- Holds the four loops of an oil cooler coil behind a pump's coupling housing, so that they do not shake.
- Datum: shaft axis, and the first tube's crossing at x 0; x runs along the shaft toward the motor.
- Tubes: steel, Ø12, at x 0, 30, 60 and 90. They curve about the shaft at radius 104.6, the first only above its middle, and lean 8.25° toward the motor as they rise. At least 44 of each is bare; fins follow.
- Two clamps press on them from outside, each with an M6 screw at 8 kN, at x 15 and 75. Each clamp is 50 long.
- Housing: wall at radius 80. A pad faces outward at 89 from the shaft, centred at x 110, 14 × 30, with M6 threads 8 above and below the middle.
- The motor begins at x 128.
- Cooler mass 2.5 kg, shaken at 24 and 72 Hz.
- One per pump, 3,000 a year.

The piece is a stiff beam with a foot at one end. S355 flat bar, 30 × 15, gives that with no tooling: it is sawn to length, and foot, seats and holes are milled from one side.

Between two tubes a clamp bends it with 4,000 N × 15 mm. Beside the M6 thread that is 60,000 / (24 × 15² / 6) = 67 MPa, well under the steel's yield of 355.

The seats follow the curve and lean of the tubes. Over a width of 30 the curve falls away by 1.1, so straight grooves would touch only in places. The width also stays inside the 44 of bare tube.

The foot is milled down to 7 and lies beside the last clamp, so its two screws are open to a spanner. Each g across its thickness gives 25 N × 65 / 137 = 12 MPa at its screw holes. The back stands 9 clear of the housing's wall.

The part in FreeCAD (millimetres):

```python
"""Cooler saddle.

x runs along the shaft toward the motor, and the first tube crosses at x 119. y points down.
z points away from the shaft, and is 0 on the face of the housing's pad, 89 from the shaft.
"""

import FreeCAD as App
import Part
from FreeCAD import Vector
from math import atan2, degrees, hypot

CLEAR = {4: 4.5, 5: 5.5, 6: 6.6, 8: 9}
COIL_X, COIL_R, COIL_PITCH, LOOPS = 134, 103.5, 30, 4
COIL_TUBE = 12
COIL_REAR_R = hypot(COIL_R, COIL_PITCH / 2)
CLAMP_L = 50
SADDLE_Y, SADDLE_W, SADDLE_T, SADDLE_FOOT_X, SADDLE_FOOT_T, SADDLE_PAD_L, SADDLE_SCREW = 89, 30, 15, 229, 7, 14, 8
CLAMP_XS = [COIL_X + COIL_PITCH * k for k in range(0, LOOPS, 2)]
SADDLE_XS, SADDLE_STEP = (CLAMP_XS[0] - CLAMP_L / 2, SADDLE_FOOT_X + SADDLE_PAD_L / 2), CLAMP_XS[-1] + CLAMP_L / 2
CLAMP_SKEW = degrees(atan2(COIL_PITCH / 2, COIL_R))
X = Vector(1, 0, 0)
Z = Vector(0, 0, 1)
SIDES = (1, -1)  # of a clamp's screw, and of the foot's middle


def drill(places, way, d, depth):
    return [Part.makeCylinder(d / 2, depth, p, way) for p in places]


def block(xs, ys, zs):
    return Part.makeBox(xs[1] - xs[0], ys[1] - ys[0], zs[1] - zs[0], Vector(xs[0], ys[0], zs[0]))


def saddle_seats():
    """Two seats for each clamp, as whole rings about the skewed axes of the loops."""
    axis = App.Rotation(Z, CLAMP_SKEW).multVec(X)
    return [
        Part.makeTorus(COIL_REAR_R, COIL_TUBE / 2, Vector(x - side * COIL_PITCH / 2, 0, -SADDLE_Y), axis)
        for x in CLAMP_XS
        for side in SIDES
    ]


# Its seats follow the curve of the loops. It stays on the cooler, and two screws in its foot hold both to the coupling housing
saddle = block(SADDLE_XS, (-SADDLE_W / 2, SADDLE_W / 2), (0, SADDLE_T))
saddle = saddle.cut(block((SADDLE_STEP, SADDLE_XS[1]), (-SADDLE_W / 2, SADDLE_W / 2), (SADDLE_FOOT_T, SADDLE_T)))
for seat in saddle_seats():
    saddle = saddle.cut(seat)
saddle = saddle.cut(drill([X * x for x in CLAMP_XS], Z, 6, SADDLE_T))
saddle = saddle.cut(drill([Vector(SADDLE_FOOT_X, side * SADDLE_SCREW, 0) for side in SIDES], Z, CLEAR[6], SADDLE_FOOT_T))

result = saddle.removeSplitter()
Part.show(result)
```
